Three blue lamps on a circuit board have to show through the roof of a palm-sized toy quadcopter, and this part brings their light to the surface without standing proud of it; 200,000 are needed a year. The roof has three triangular windows in a row, pointing forward, each 3.8 mm wide and 2.8 long before its corners are rounded to 0.4, with the outer two 3.6 ahead of and behind the middle one. Two pins of 1.3 mm diameter hang from the roof 7.4 ahead of and 7.0 behind the middle window's centre and reach 1.3 below their shoulders; from those shoulders the roof's outer surface is 1.4 (front window) to 1.55 (rear) up, its underside 0.4 to 0.55 up, and the board 4.9 down.

The windows are too small to fit three separate lenses cheaply, so one translucent blue polycarbonate moulding fills them all. Its base is a plate 1.0 thick, 4.6 wide and 19.0 long, which covers the windows' width and leaves at least 1.5 of material beside each pin's hole. It stays 3.9 above the board.

Three prisms rise from the plate. At the foot they are 0.1 smaller than the windows all round, so they drop in without force, and they follow the roof's curve 0.05 below its surface, so nothing stands proud.

The holes are 1.5 at the top for pins of 1.3, which leaves room for glue. No load acts on the part, so glue on two pins is enough. The mould parts at the plate's upper face and needs no slides. With sides square to the plate, the prisms, up to 1.5 tall, could drag in the mould. So all sides have 1 degree of draft from the parting face: the prisms narrow upward, the plate's edge narrows downward and the holes widen downward, each by less than 0.03 a side, so the part still fits.

The model, in CadQuery:

```python
"""Light guide. x to the right, y toward the nose, z up from the ground under the quadcopter.
The middle window's centre is at x = 0, y = 11, and the pins' shoulders are at z = 27.2."""

import math
import cadquery as cq

WALL = 1.0
DRAFT = 1.0
DECK_Z = 16.0
CROWN_Z = 28.8
SPINE_R = 500  # curve of the back, nose to tail
BAND_W, BAND_CAMBER = 22.6, 0.5
LAMP_W, LAMP_L, LAMP_R = 3.8, 2.8, 0.4
LAMP_YS = [7.4 + 3.6 * k for k in range(3)]
GUIDE_Z, GUIDE_W, GUIDE_PIN_D, GUIDE_PIN_PITCH = 27.2, 4.6, 1.3, 14.4
GLUE_GAP = 0.2


def lean(height):
    return height * math.tan(math.radians(DRAFT))


def roof(drop=0.0):
    """All that lies under the cambered band of the back."""
    top, spine_z = CROWN_Z - drop, CROWN_Z - SPINE_R
    x, z = BAND_W / 2, top - BAND_CAMBER
    return (
        cq.Workplane("XZ")
        .bezier([(-x, z), (0, top + BAND_CAMBER), (x, z)])
        .lineTo(x, DECK_Z)
        .lineTo(-x, DECK_Z)
        .close()
        .revolve(360, (0, spine_z), (1, spine_z))
    )


def lamp_window(z, grow=0.0):
    corners = [(-LAMP_W / 2, -LAMP_L / 3, z), (LAMP_W / 2, -LAMP_L / 3, z), (0, 2 * LAMP_L / 3, z)]
    core = cq.Wire.makePolygon([cq.Vector(*p) for p in corners], close=True).offset2D(-LAMP_R)[0]
    return core.offset2D(LAMP_R + grow, "arc")[0]  # rounds the corners


GUIDE_PINS = [(0, LAMP_YS[1] + 0.2 + way * GUIDE_PIN_PITCH / 2) for way in (1, -1)]

# the mould parts at GUIDE_Z, and all sides are drafted from there: the plate narrows downward, and its holes widen
top_w, bottom_w = GUIDE_W, GUIDE_W - 2 * lean(WALL)
guide = (
    cq.Workplane("XY", origin=(0, (GUIDE_PINS[0][1] + GUIDE_PINS[1][1]) / 2, GUIDE_Z))
    .slot2D(GUIDE_PIN_PITCH + top_w, top_w, 90)
    .workplane(offset=-WALL)
    .slot2D(GUIDE_PIN_PITCH + bottom_w, bottom_w, 90)
    .loft(ruled=True)
)
hole_r = (GUIDE_PIN_D + GLUE_GAP) / 2
guide = guide.cut(
    cq.Workplane("XY", origin=(0, 0, GUIDE_Z - WALL))
    .pushPoints(GUIDE_PINS)
    .circle(hole_r + lean(WALL))
    .extrude(WALL, taper=DRAFT)
)

# the prisms narrow upward
foot, tip = (lamp_window(z, -GLUE_GAP / 2 - lean(z - GUIDE_Z)) for z in (GUIDE_Z, CROWN_Z))
prism = cq.Workplane(obj=cq.Solid.makeLoft([foot, tip], True))
for y in LAMP_YS:
    guide = guide.union(prism.translate((0, y, 0)))

result = guide.intersect(roof(0.05))
```
